- Holds two sensors on the side of a square column: a switch that ends a carriage's descent, and a laser that tells large paper rolls from small ones.
- Datum: the column's middle; x negative toward the rolls, y out to this side, z = 0 at the bracket's middle.
- Column wall: y = 75, flat for x = −65 to 65, with M5 threads at x = −10, z = ±22.
- Travel switch: M12 barrel along x, centred on y = 120, z = 0, nose at x = −58. Nuts 18 mm across flats.
- Its steel flag passes at x = −60 to −64 and reaches out to y = 132.
- Laser: 18 mm wide, 62 high, looking toward the rolls past the flag. Lens 8 mm, M4 threads 50 mm apart, above and below the lens.
- Loads: sensor weight and the odd knock.
- 40 a year; paper dust.

Both sensors look toward the rolls and the column offers a side wall, so the bracket is an L: a foot on the wall and a leg standing square across the sensors' line. It is 4 mm S235, laser cut with one bend and powder coated.

The leg's front face is at x = −38. That leaves 22 mm to the passing flag, room for the switch's front nut and its nose. A 12.5 mm hole at y = 120 takes the barrel, whose nuts set the gap to the flag.

The laser sits at y = 156, where its view passes outside the flag's end at 132 and its case clears the switch's nut by about 16 mm. It has a 9 mm hole for the lens and two 4.5 mm screw holes. The leg ends at y = 170, 5 mm beyond the case, as a guard against knocks. Two 5.5 mm holes fix the foot. The bracket is 120 mm high.

The part in CadQuery (millimetres):

```python
"""Lower switch bracket."""

import cadquery as cq

CLEAR = {3: 3.4, 4: 4.5, 5: 5.5, 6: 6.6, 8: 9, 10: 11, 16: 18}  # clearance holes, to ISO 273 up to M10
STRIP_CORNER = 3  # on the free corners of bent brackets
COLUMN = 150
HALF = COLUMN / 2
RAIL_MID = 1235
SEAT_L = 1940
STOP_FOOT = 40
STOP_AT = SEAT_L / 2 - STOP_FOOT  # from the rail's middle to the face that carries a buffer
BUFFER_H = 30
CARRIAGE_Z = 1750
CARRIAGE_H = 370
LIFT = (RAIL_MID - STOP_AT + BUFFER_H - CARRIAGE_Z + CARRIAGE_H / 2, RAIL_MID + STOP_AT - BUFFER_H - CARRIAGE_Z - CARRIAGE_H / 2)
FLAG_H = 40
FLAG_AT = 130
SWITCH_D = 12
SWITCH_Y = 120
SWITCH_X = -38
SWITCH_T = 4
OVERRUN = 20
LOWER_Z, LOWER_H, LOWER_OUT = 650, 120, 170
LOWER_SWITCHES = (CARRIAGE_Z + FLAG_AT - FLAG_H / 2 + LIFT[0] + OVERRUN - LOWER_Z,)
SWITCH_FEET = [(-10, side * 22) for side in (-1, 1)]
ROLL_EYE_Y = 156
ROLL_EYE_SCREWS = 50
ROLL_EYE_LENS = 9

# A strip with a square bend; the inner radius is one thickness
strip = (
    cq.Workplane("XY")
    .moveTo(5, HALF)
    .lineTo(SWITCH_X + 2 * SWITCH_T, HALF)
    .tangentArcPoint((-2 * SWITCH_T, 2 * SWITCH_T))
    .lineTo(SWITCH_X, LOWER_OUT)
    .lineTo(SWITCH_X + SWITCH_T, LOWER_OUT)
    .lineTo(SWITCH_X + SWITCH_T, HALF + 2 * SWITCH_T)
    .tangentArcPoint((SWITCH_T, -SWITCH_T))
    .lineTo(5, HALF + SWITCH_T)
    .close()
    .extrude(LOWER_H / 2, both=True)
    .edges("(>X and |Y) or (>Y and |X)")
    .fillet(STRIP_CORNER)
)

foot_holes = (
    cq.Workplane("XZ", origin=(0, HALF, 0))
    .pushPoints(SWITCH_FEET)
    .circle(CLEAR[5] / 2)
    .extrude(-SWITCH_T)
)

front = cq.Workplane("YZ", origin=(SWITCH_X, 0, 0))
switch_holes = (
    front.pushPoints([(SWITCH_Y, z) for z in LOWER_SWITCHES])
    .circle((SWITCH_D + 0.5) / 2)
    .extrude(SWITCH_T)
)
eye_hole = front.pushPoints([(ROLL_EYE_Y, 0)]).circle(ROLL_EYE_LENS / 2).extrude(SWITCH_T)
eye_screws = (
    front.pushPoints([(ROLL_EYE_Y, side * ROLL_EYE_SCREWS / 2) for side in (-1, 1)])
    .circle(CLEAR[4] / 2)
    .extrude(SWITCH_T)
)

result = strip.cut(foot_holes).cut(switch_holes).cut(eye_hole).cut(eye_screws)
```
